Milk and coffee must be kept off the gearing in the head of a robot's cup gripper. The head is round, 82 mm across, with a flat lid on top; take the lid's top as datum.

Two racks slide along y in a channel 40.2 mm wide that is open at both ends, one on each side of the axis, between 8 and 20 mm from it and from 2.2 to 11.2 mm below the datum. At the ends of their stroke they push out of the head to 54 mm from its centre. Above the lid, two sets of sealing lips, each 16 x 68 x 1 mm and centred at x = ±13.7 mm, are already provided. A plate of 84 mm clamps everything down with four M3 screws on a 76.5 mm circle, at 50, 130, 230 and 310° from x. A ledge on the head, 13.3 mm below the datum, leaves 1 mm for a cover round the side. It is rinsed every day near drinks. The gearing runs dry and bears the water, and its motor lies behind a shaft seal. We build 500 grippers a year.

The racks leave the head and return, so a rigid cover would need open slots there. A soft hood can close behind them and wipe their tops on the way in. Silicone suits it: it stays supple and bears hot water near drinks.

The hood is 1 mm thick throughout, with a flat top of 84 mm and a skirt 13 mm deep that ends just above the ledge. The top is as thick as the sealing lips, so the clamping plate presses on both evenly. Two windows of 16 x 68 mm leave the lips their place.

At each end of the channel, slits 0.5 mm wide cut two flaps in the skirt, one for each rack. A flap is 12.5 mm wide against the rack's 12, and hangs from the top edge. The rack lifts it going out, and it falls shut afterwards. The slits are moulded in, so there is no cutting by hand.

The hood sheds splashes but does not seal. The four inner slits stand open to the channel, 0.5 mm wide, and a flap wipes only the top of its rack, so the teeth carry some milk in. The gearing bears that, but the daily rinse cannot be trusted to clear it: jaws, plate, hood and the lid under them must also come off for the racks and channel to be washed, every week at first.

The model, in build123d:

```python
"""Gripper wiper. A hood over the gearing, with a window for each pair of lips. Four flaps in its skirt shut the channel's ends but for their slits, and wipe the top of a rack that pushes through."""

from math import cos, radians, sin
from build123d import *

CLEAR = {2: 2.2, 2.5: 2.8, 3: 3.4, 4: 4.5, 5: 5.5, 6: 6.6, 8: 9}
HEAD_D = 84
LID_PCD, LID_ANGLES = 76.5, (50, 130, 230, 310)
WIPER_T = 1
WIPER_SKIRT = 13
WIPER_SLIT = 0.5
LIP_W = 8
LIP_L = 68
GRIP_M = 3
MODULE = 1
PINION_TEETH = 18
RACK_BACK = 20
SLIDER_X = 13.7
PINION_R = MODULE * PINION_TEETH / 2
UP = (Align.CENTER, Align.CENTER, Align.MIN)
DOWN = (Align.CENTER, Align.CENTER, Align.MAX)


def polar(r, angle, z=0):
    return r * cos(radians(angle)), r * sin(radians(angle)), z


def circle_of(pcd, angles, z=0, down=False):
    """Places on a bolt circle; down turns them to face -z."""
    return [Pos(polar(pcd / 2, a, z)) * Rot(180 * down, 0, 0) for a in angles]


def broken(points):
    """An outline of (r, z), in which a third number chamfers that corner."""
    out = []
    for k, (r, z, *size) in enumerate(points):
        if not size:
            out.append((r, z))
            continue
        for other in (points[k - 1], points[(k + 1) % len(points)]):
            way = Vector(other[0] - r, other[1] - z).normalized() * size[0]
            out.append((r + way.X, z + way.Y))
    return out


def section(points):
    """The half section of a turned piece."""
    with BuildSketch(Plane.XZ) as half:
        with BuildLine():
            Polyline(broken(points), close=True)
        make_face()
    return half.sketch


def turned(points):
    with BuildPart() as piece:
        revolve(section(points), Axis.Z)
    return piece.part


def drill(places, d, depth):
    with Locations(*places):
        Cylinder(d / 2, depth, align=DOWN, mode=Mode.SUBTRACT)


def wiper_outside():
    return turned([(0, -WIPER_SKIRT), (HEAD_D / 2, -WIPER_SKIRT), (HEAD_D / 2, WIPER_T), (0, WIPER_T)])


with BuildPart() as wiper:
    add(wiper_outside())
    drill([Location()], HEAD_D - 2 * WIPER_T, WIPER_SKIRT)
    with Locations((SLIDER_X, 0), (-SLIDER_X, 0)):
        Box(2 * LIP_W, LIP_L, WIPER_T, align=UP, mode=Mode.SUBTRACT)
    with Locations(*[(side * x, 0) for side in (1, -1) for x in (PINION_R - MODULE - WIPER_SLIT, RACK_BACK + WIPER_SLIT)]):
        Box(WIPER_SLIT, HEAD_D, WIPER_SKIRT, align=DOWN, mode=Mode.SUBTRACT)
    drill(circle_of(LID_PCD, LID_ANGLES, WIPER_T), CLEAR[GRIP_M], WIPER_T)

result = wiper.part
```
